A forearm rest sits on the level run of a walker's handlebar, a plated steel tube of 25 mm that must not be drilled, and two of these parts hold each rest to it. The rest's underside is flat for 48 mm across the tube and has a pair of M5 threads for each part, 18 mm either side of the tube's axis, with screws put in from below. At one of the four parts on each walker, a forearm strap of 2 mm webbing lies between the screws' heads and the part. Ahead of the rest the tube turns up in a bend of 80 mm radius, and the parts are slid on over it. A forearm may press with 300 N as far as 50 mm to one side, which tries to turn each part on the tube with 7.5 N m; 400 a year, used indoors.

With no holes allowed in the tube, friction has to hold the rest, and the screws that hold it can do the squeezing too. The part is a block of 46 x 33 x 12 mm with a bore of 25.3 mm and a 3 mm slit from the bore to one side. A collar 12 mm long needs 25.27 mm to pass the bend, and the slit can be wedged open a little where the tube is oval there. Both M5 screws pass right through its height. The one that crosses the slit draws the collar shut as it pulls the rest down; the other only holds the rest.

With 3 kN in that screw, friction gives at least 0.15 x 2 x 3,000 N x 12.5 mm = 11 N m, against the 7.5 needed. Where the strap lies under the heads, its webbing would creep and let that pull go, and the rest's other part alone gives only 11 of the 15 N m. Before it is built, the strap's two screw holes must be opened to 8 mm and each take a steel spacer 2 mm thick, 8 mm outside and 5.3 mm inside, so that the screws tighten on metal.

The outline is laser cut from 12 mm 6061-T6, then bored and slit on the mill. The 46 mm width stays within the rest's flat. The screws' spacing leaves 2.6 mm between bore and screw hole, enough because the screws load that wall very little.

CAD program (CadQuery, mm):

```python
"""Tray clamp. A slit collar; one of the tray's screws draws it shut on the handlebar, which needs no holes for it."""

import cadquery as cq


def both(*values):
    """Each value, and its twin on the other side."""
    return [side * v for v in values for side in (-1, 1)]


CLEAR = {3: 3.4, 4: 4.5, 5: 5.5, 6: 6.6, 8: 9, 10: 11, 16: 16.2}
LEAD = 0.5  # lead-in of seats and spigots
HANDLEBAR_D = 25
TRAY_CLAMP_SCREWS = both(18)
TRAY_CLAMP, TRAY_CLAMP_PLAY, TRAY_CLAMP_SLIT = (46, 33, 12), 0.3, 3

width, height, thick = TRAY_CLAMP
clamp = (
    cq.Workplane("XY")
    .box(*TRAY_CLAMP)
    .edges("|Z")
    .fillet(2)
    .faces(">Z")
    .workplane()
    .hole(HANDLEBAR_D + TRAY_CLAMP_PLAY)
    .faces(">Z")
    .edges(cq.selectors.RadiusNthSelector(-1))
    .chamfer(LEAD)
)
slit = cq.Workplane("XY").box(width, TRAY_CLAMP_SLIT, thick, centered=(False, True, True))
screws = (
    cq.Workplane("XZ", origin=(0, height / 2, 0))
    .pushPoints([(x, 0) for x in TRAY_CLAMP_SCREWS])
    .circle(CLEAR[5] / 2)
    .extrude(height)
)

result = clamp.cut(slit).cut(screws)
```
